On each side of a lifting machine's chassis, an upright wall carries load from the column into the rear corner of the tub. Measured from the machine's centre line and the tub's rear edge, it runs from the column's flat side, 60 mm out and 205 mm behind the edge, to the inner rear corner of the tub's side plate, 180 mm out at the edge; it stands on the floor plate, which reaches at least 11 mm outside that line, and carries a deck whose underside is 133 mm higher. Each wall takes about 10 kN of vertical shear and 1.5 kN·m of bending at the tub, indoors, and 160 are needed a year.

The wall has to be one unbroken web from column to tub, so I make it a single flat plate of S355, laser-cut and welded in. The two end points set its length: √(120² + 205²) = 237.5 mm. It fills the full 133 mm between floor and deck, so both can be welded along its edges and work as flanges.

At 8 mm thick the shear is 10,000 / (8 × 133) = 9 MPa. The wall alone, without its flanges, bends at 1.5 × 10⁶ / (8 × 133² / 6) = 64 MPa, well inside S355. The thickness goes outward from the line and leaves at least 3 mm of floor outside it for a weld.

I leave the ends square. The wall meets the side plate at an angle, so a square end leaves a V there that the weld fills, and no bevel has to be cut. A plain rectangle also fits either side of the machine.

CAD program (CadQuery, mm):

```python
"""Taper wall, drawn flat. The origin is its lower corner at the column; x runs along the wall to the tub, y up from the floor plate,
and z through the thickness, outward on the machine's right. Places among the constants are the machine's, from the ground under its front axle."""

import math

import cadquery as cq

FLOOR_Z = 128
FLOOR_T = 8
SIDE_X = 180
WALL_T = 8
DECK_Z = FLOOR_Z + FLOOR_T
SEAM_Z = 275
TUB_REAR = -865
TAPER_Y, TAPER_DECK_T = -1070, 6
COLUMN_W = 120
TAPER_LENGTH = math.hypot(SIDE_X - COLUMN_W / 2, TUB_REAR - TAPER_Y)  # its square end leaves a V for the weld to the side plate

result = cq.Workplane("XY").box(TAPER_LENGTH, SEAM_Z - TAPER_DECK_T - DECK_Z, WALL_T, centered=False)
```
